- Carries one finger's sideways pivot in a robot hand's palm, and backs the two air muscles that swing it.
- Datum: the pivot axis, at mid-height; forward is toward the fingertip.
- Palm plates lie 11.5 mm above and below. M2.5 screws from both: at x ±8.7, 11.5 mm behind the axis, and at x -5.4 and 12, 19.5 mm behind.
- Knuckle: 15.95 mm high over its bushes with play, turns ±16°. Two M4 × 0.5 pins hold it, heads 6 × 1 mm, flush under the plates.
- Muscles: stems 3.35 mm across, at x ±7.5, running from 6.5 to 9.3 mm behind the axis. Each pushes back with 90 N and must be locked but removable.
- Hoses and a small plug pass between the muscles, in line with a 5 mm hole in the knuckle, centred 2.9 mm from mid-height toward the back of the hand. Each muscle's own hose joins its stem from behind.
- A 2 × 2 mm magnet faces a sensor board that starts 6.2 mm ahead of the axis on the knuckle's palm side.
- Neighbouring fingers are 31.2 mm apart. The thumb sweeps outside a line from x -14.5, 13.5 mm behind, to x -9.5, 22.5 mm behind. Only its root hinge, 7.5 mm high at mid-height, reaches past that line, to x -6 at 22.5 mm behind.
- 40 a year.

Seen from the side the block is an H. Two cheeks hold the pivot in front, a cross wall takes the muscles, and two rails carry the plate screws behind.

The cheeks stand 15.95 mm apart, which leaves 3.5 mm each. Counterbores 1.1 mm deep sink the pin heads and leave 2.4 mm for thread. The front tapers to a 4 mm nose radius, 5.7 mm ahead of the axis, so the swinging sensor board clears it. The magnet sits in the palm-side nose.

Both muscles together push on the 3 mm wall with 180 N. Taken as a beam over the 16 mm opening, less its holes, it sees about 30 MPa, so 6061-T6 is ample. An M2 set screw from the palm side locks each stem. It leaves only 0.5 mm of wall either side, so that hole must be drilled true.

A 5 mm hole between the stems passes hoses and plug. The left rear corner is cut off by 5 × 9 mm for the thumb, whose hinge passes between the rails. All of it is milled from four sides, with one core drill through both pivot threads.

The part in OpenSCAD (millimetres):

```openscad
// Inner spread block.
//
// The origin is the datum: z points forward to the fingertip, x across and y to the palm.
// The back of the hand is at -y, the palm's side at +y.

$fn = 96;
EPS = 0.01;

GAP = 23;
SCREW_HALF = 8.7;                          // four holes to each finger, each with a screw from both plates
SCREW_ROWS = [-11.5, -19.5];
ROW_SHIFT = 3.3;                           // the rear row stands clear of the thumb
PLATE_SCREW = 2.5;
BUSH_FLANGE_T = 0.4;
SIDE_PLAY = 0.075;
GLUE = 0.05;
LINK_SCREW = 2;
LINK_HOLE = 2.2;
LEAD_IN = 0.3;
PALM_WAY_D = 5;                            // the passage in knuckle and block, which lets a plug through
PALM_WAY_Y = -2.9;
SPREAD_HALF = 7.5;
BLOCK_HALF = 14;
KNUCKLE_H = 15;
NOSE = 5.7;
NOSE_R = 4;
CHEEKS = KNUCKLE_H + 2 * (BUSH_FLANGE_T + SIDE_PLAY);
CHEEK_T = (GAP - CHEEKS) / 2;
PIVOT_THREAD = 4;
PIVOT_SINK = [6.1, 1.1];                   // diameter and depth
BLOCK_FLOOR = -6.5;
BLOCK_WALL = 3;
BLOCK_BACK = -22.5;
BLOCK_SLOT = 13;
BLOCK_CORNER = [5, 9];                     // across and along: the rear corner is cut off, where the closing thumb passes
PLUG_SEAT_D = 3.4;
BLOCK_SCREW_AT = BLOCK_FLOOR - BLOCK_WALL / 2;   // a set screw locks each muscle's stem in the block, from the palm's side
BLOCK_SCREW_SINK = 4;
SPREAD_MAGNET = 2;                         // 2 x 2, in the nose of the palm's cheek: 25 mT at its sensor
MAGNET_SEAT = 2.1;
MAGNET_Y = (GAP - CHEEK_T) / 2;

// A hole down from z = 0. lead: chamfer at the mouth.
module hole(d, depth, lead = 0) {
    translate([0, 0, -depth])
        cylinder(d = d, h = depth + EPS);
    if (lead > 0)
        translate([0, 0, -lead])
            cylinder(r1 = d / 2, r2 = d / 2 + lead + EPS, h = lead + EPS);
}

// Places on the faces under the two plates, with z pointing out of the block.
module on_back(x, z) {
    translate([x, -GAP / 2, z]) rotate([90, 0, 0]) children();
}

module on_palm(x, z) {
    translate([x, GAP / 2, z]) rotate([-90, 0, 0]) children();
}

// From a front corner on the right round the nose to the left one, and on through the rear corners.
module block_outline(corner, rear, steps = 32) {
    centre = NOSE - NOSE_R;
    reach = [BLOCK_HALF, corner - centre];
    turn = atan2(reach[1], reach[0]) + acos(NOSE_R / norm(reach));
    polygon(concat(
        [for (i = [0:steps])
            let (a = turn + (180 - 2 * turn) * i / steps)
            [NOSE_R * cos(a), centre + NOSE_R * sin(a)]],
        [[-BLOCK_HALF, corner]],
        rear,
        [[BLOCK_HALF, corner]]
    ));
}

module block_screws(shift) {
    for (row = [0, 1], side = [-1, 1])
        on_back(side * SCREW_HALF + row * shift, SCREW_ROWS[row])
            hole(PLATE_SCREW, GAP + EPS);
}

// Threads for the two spread pins, room for the heads, and the seat of the sensor's magnet.
module pivot_holes() {
    on_back(0, 0) hole(PIVOT_THREAD, GAP + EPS);
    on_back(0, 0) hole(PIVOT_SINK[0], PIVOT_SINK[1]);
    on_palm(0, 0) hole(PIVOT_SINK[0], PIVOT_SINK[1]);
    translate([0, MAGNET_Y, NOSE])
        hole(SPREAD_MAGNET + GLUE, MAGNET_SEAT);
}

// For the stems of the two muscles, each with its set screw.
module plug_seats(depth) {
    for (x = [-SPREAD_HALF, SPREAD_HALF]) {
        translate([x, 0, BLOCK_FLOOR])
            hole(PLUG_SEAT_D, depth, lead = LEAD_IN);
        on_palm(x, BLOCK_SCREW_AT) {
            hole(LINK_SCREW, GAP / 2);
            hole(LINK_HOLE, BLOCK_SCREW_SINK);
        }
    }
}

across = BLOCK_CORNER[0];
along = BLOCK_CORNER[1];

difference() {
    rotate([90, 0, 0])
        linear_extrude(height = GAP, center = true)
            block_outline(BLOCK_FLOOR, [
                [-BLOCK_HALF, BLOCK_BACK + along],
                [-BLOCK_HALF + across, BLOCK_BACK],
                [BLOCK_HALF, BLOCK_BACK]
            ]);
    translate([-1.5 * BLOCK_HALF, -CHEEKS / 2, BLOCK_FLOOR])
        cube([3 * BLOCK_HALF, CHEEKS, GAP]);
    translate([-1.5 * BLOCK_HALF, -BLOCK_SLOT / 2, BLOCK_FLOOR - BLOCK_WALL - GAP])
        cube([3 * BLOCK_HALF, BLOCK_SLOT, GAP]);
    block_screws(ROW_SHIFT);
    pivot_holes();
    plug_seats(BLOCK_WALL + EPS);
    translate([0, PALM_WAY_Y, BLOCK_FLOOR])
        hole(PALM_WAY_D, BLOCK_WALL + EPS);
}
```
